Each terminal of our oil-filled capacitor cells needs an insulating stop under the steel lid. Measure depths from the lid's underside.

- A ceramic spigot, 10.5 mm square with 2.5 mm corner radii, comes down through a 10.7 mm square hole in the lid. Your part must stop it at 5.0 mm depth, because that sets the squeeze of the seal above the lid.
- A 5 mm brass stud runs down the axis. Its tail is riveted under your part, over a washer 10 mm across, and a pin is later soldered into it.
- The stud is live at 480 V and the lid is earthed. Keep at least 7 mm of surface path between them.
- A pressboard sheet directly under the lid leaves an opening at least 18 mm across. You may go 9 mm deep.

The oil reaches about 60 °C. The seal's squeeze must last for the cell's life. We use 36,000 a year.

The stop has to hold its height under a rivet and through soldering. A plastic could creep or soften there and let the seal relax, so I use steatite, pressed along the axis and fired. Every recess opens along that axis, so there are no undercuts.

The socket is 5 mm deep, which puts the spigot's end where the brief wants it. It is 10.9 mm square, leaving 0.2 mm a side for fired tolerances. The 5.5 mm bore is loose on the stud for the same reason.

The floor is 2.5 mm thick. The 10 mm washer lies wholly beneath the 10.5 mm spigot, so riveting squeezes the floor and does not bend it.

From the bore, the surface path runs 2.5 mm under the spigot and 5 mm up its side, 7.5 mm in all. The outside is 17 mm across, which clears the pressboard by at least 0.5 mm and leaves 1.8 mm of wall at the socket's corners. Both outer edges have 0.3 mm chamfers.

The part in FreeCAD (millimetres):

```python
"""Collar."""

import FreeCAD as App
import Part
from FreeCAD import Vector

BUSHING_BORE = 5.5
SPIGOT_R = 2.5
COLLAR_D, COLLAR_H, SOCKET_W, SOCKET_H = 17, 7.5, 10.9, 5

collar = Part.makeCylinder(COLLAR_D / 2, COLLAR_H, Vector(0, 0, -COLLAR_H))
collar = collar.makeChamfer(0.3, [e for e in collar.Edges if isinstance(e.Curve, Part.Circle)])

socket = Part.makeBox(SOCKET_W, SOCKET_W, SOCKET_H, Vector(-SOCKET_W / 2, -SOCKET_W / 2, -SOCKET_H))
socket = socket.makeFillet(SPIGOT_R, [e for e in socket.Edges if e.BoundBox.ZLength > SOCKET_H / 2])
collar = collar.cut(socket)

bore = Part.makeCylinder(BUSHING_BORE / 2, COLLAR_H + 2, Vector(0, 0, -COLLAR_H - 1))
collar = collar.cut(bore)

result = collar
Part.show(result)
```
